This piston is thrown away with its polypropylene barrel after use; 20,000 a year accompany new dispensers, and refills follow. All heights are measured down from the top of its head. The head is 7 mm across, and a fork grips its neck, 4.2 mm across, between 5.4 and 8 mm, to push with up to 33 N and to pull. On loading, the stem passes sideways between spring legs 9.8 mm apart. It runs 50 mm in a bore of 11.3 mm without grease and must seal against water, solvents and syrups. When empty, the bore's floor lies at 75 mm and cones down 0.8 mm to the nozzle, whose bore narrows from 3.2 to 1.0 mm over 43 mm. No more than 0.2 mL may stay behind.

HDPE slides on polypropylene without grease and is soft enough for a lip to seal, so stem and seal can be one moulding with no rubber ring.

The lip is thin and flared, 11.46 mm across, 0.16 mm over the bore. A slide forms the whole face and lip, so no parting line crosses the sealing edge. A disc of 10.9 mm about 8 mm above it keeps the piston straight.

The sealing edge stops 0.2 mm above the floor, and the face is coned to match. The nozzle alone holds 0.16 mL, and with the gaps at floor and lip a plain face would leave about 0.24 mL. A spike 25 mm long, tapering from 2.6 to 1.3 mm, displaces 0.08 mL and brings the rest to about 0.16 mL.

The stem is a cross of four vanes, 9 mm over all, which passes the spring legs and avoids a thick core. The head has an extra groove above the neck.

The model, in FreeCAD:

```python
"""Tip piston. Origin at the top of its head."""

import FreeCAD as App
import Part
from FreeCAD import Vector

BORE = 11.3
THROAT_R, FLOOR_CONE, SPIKE_L = 1.6, 0.8, 25  # the piston's face and spike fill floor and nozzle
PISTON_L, PISTON_HEAD_R, NECK_R, NECK, LIP_PRESS = 74.8, 3.5, 2.1, (-8, -5.4), 0.08

lip, guide, r, x, nose = BORE / 2 + LIP_PRESS, BORE / 2 - 0.2, PISTON_HEAD_R, -PISTON_L, -PISTON_L - FLOOR_CONE
X_AXIS = Vector(1, 0, 0)


def turned(*points):
    """Solid of revolution about the X axis, from (x, radius) points."""
    profile = Part.makePolygon([Vector(px, pr, 0) for px, pr in points + points[:1]])
    return Part.Face(profile).revolve(Vector(0, 0, 0), X_AXIS, 360)


# Cross-shaped shaft: two webs, thickest in the middle
outline = [(-4.5, -0.65), (0, -0.8), (4.5, -0.65), (4.5, 0.65), (0, 0.8), (-4.5, 0.65), (-4.5, -0.65)]
web = Part.Face(Part.makePolygon([Vector(0, y, z) for y, z in outline])).extrude(Vector(x + 2.5, 0, 0))
shaft = web.fuse(web.rotated(Vector(0, 0, 0), X_AXIS, 90)).removeSplitter()
shaft = shaft.cut(turned((NECK[0] - 1.5, 0), (NECK[0] - 1.5, r - 0.3), (-15, 4.6), (-15, 6), (1, 6), (1, 0)))

# Grooved head, guide disc, and the face with its spike and sealing lip
head = turned((0, 0), (-0.1, r - 0.3), (-0.4, r), (-1.8, r), (-1.85, NECK_R), (-3.35, NECK_R), (-3.4, r), (NECK[1], r),
              (NECK[1], NECK_R), (NECK[0], NECK_R), (NECK[0], r), (NECK[0] - 2, r), (NECK[0] - 2.1, 0))
disc = turned((x + 7.2, 0), (x + 7.4, guide), (x + 8.6, guide), (x + 8.8, 0))
face = turned((nose - SPIKE_L, 0), (nose - SPIKE_L, 0.65), (nose, THROAT_R - 0.3), (x - 0.25, lip - 1.7),
              (x + 2.2, guide - 1.3), (x + 2.2, guide - 0.8), (x, lip - 0.7), (x, lip), (x + 0.2, lip), (x + 2.2, guide),
              (x + 3.2, guide), (x + 3.4, 0))

result = shaft.multiFuse([head, disc, face]).removeSplitter()
Part.show(result)
```
